Design the mount for the shock absorber that stops an overrunning gantry carriage. One stands near each end of the track: 24 a year.

It sits on an 80 x 80 mm slotted aluminium beam. Datum is the centre line of the beam's top face. An 8 mm slot for M8 nuts runs 20 mm behind it; along the centre line itself the wall is 2.3 mm thick over a hollow. The absorber has an M20 x 1.5 body, and its axis runs along the beam, 27 mm above the face and 15 mm behind the centre line.

The carriage passes 45 mm above the face. The striker that meets the absorber hangs under it, down to 19 mm above the face, and at the end of the stroke stands 45 mm from the middle of the mount. Other moving parts leave room only from 14 mm in front of the centre line to 45 mm behind it.

A hit pushes with 8 kN along the absorber. The mount must not creep along the beam, hit after hit.

Friction on slot nuts can slip under 8 kN, so screws alone won't do. Four sunk M8 screws in the slot hold the bracket down, and two 10 mm dowels on the beam's centre line take the push. Each takes 4,000 N along the beam. The absorber's axis lies 15 mm to one side of them and they stand 82 mm apart, so the twist adds 8,000 x 15 / 82 = 1,463 N across the beam. Together that is 4,259 N, which presses on the thin wall with 4,259 / (10 x 2.3) = 185 MPa. That is the critical figure, and both must share it, so their holes are reamed through bracket and beam together.

The body is 6061-T6 bar, 130 x 50 x 42 mm, with both shoulders milled down to a 12 mm foot. The 30 mm boss left in the middle is threaded M20 right through. At its root it sees 8,000 x 15 / 7,500 = 16 MPa, with a 2 mm radius in the corners.

It is 3 mm clear of the carriage above, and its foot is 7 mm clear of the striker. The shape is the same from both ends, so one drawing serves either end of the track.

The model, in CadQuery:

```python
"""Buffer bracket. The origin lies on the beam's top face under the absorber's axis, 15 behind the centre line; x runs along the beam, y to the rear."""

import cadquery as cq

BOTH = (-1, 1)
UPRIGHT = (True, True, False)
CLEAR = {4: 4.5, 5: 5.5, 6: 6.6, 8: 9, 10: 11, 12: 13.5}
SINK = {6: 13.5, 8: 18}
RACK_BEAM_SLOT = 20
STRIKER_Y = 15
STOP_L, STOP_WIDE, STOP_H, STOP_FOOT, STOP_BOSS, STOP_ROOT, STOP_SCREWS, STOP_PINS = 130, 50, 42, 12, 30, 2, (30, 52), 41
ABSORBER_D = 20
ABSORBER_UP = 27
DOWEL_D = 10

STOP_HOLES = [(s * x, RACK_BEAM_SLOT - STRIKER_Y) for x in STOP_SCREWS for s in BOTH]
STOP_PIN_HOLES = [(s * STOP_PINS, -STRIKER_Y) for s in BOTH]
STOP_THREAD = (STOP_BOSS / 2, 0, ABSORBER_UP)

foot_top = cq.Workplane("XY", origin=(0, 0, STOP_FOOT))
boss_side = cq.Workplane("YZ", origin=STOP_THREAD)
roots = cq.selectors.BoxSelector(
    (-STOP_BOSS / 2 - 1, -1, STOP_FOOT - 1),
    (STOP_BOSS / 2 + 1, 1, STOP_FOOT + 1),
)

bracket = (
    cq.Workplane("XY")
    .box(STOP_L, STOP_WIDE, STOP_FOOT, centered=UPRIGHT)
    .union(cq.Workplane("XY").box(STOP_BOSS, STOP_WIDE, STOP_H, centered=UPRIGHT))
    .edges(roots)
    .fillet(STOP_ROOT)
)
bracket = bracket.copyWorkplane(foot_top).pushPoints(STOP_HOLES).cskHole(CLEAR[8], SINK[8], 90)
bracket = bracket.copyWorkplane(foot_top).pushPoints(STOP_PIN_HOLES).hole(DOWEL_D)
bracket = bracket.copyWorkplane(boss_side).pushPoints([(0, 0)]).hole(ABSORBER_D, STOP_BOSS)

result = bracket
```
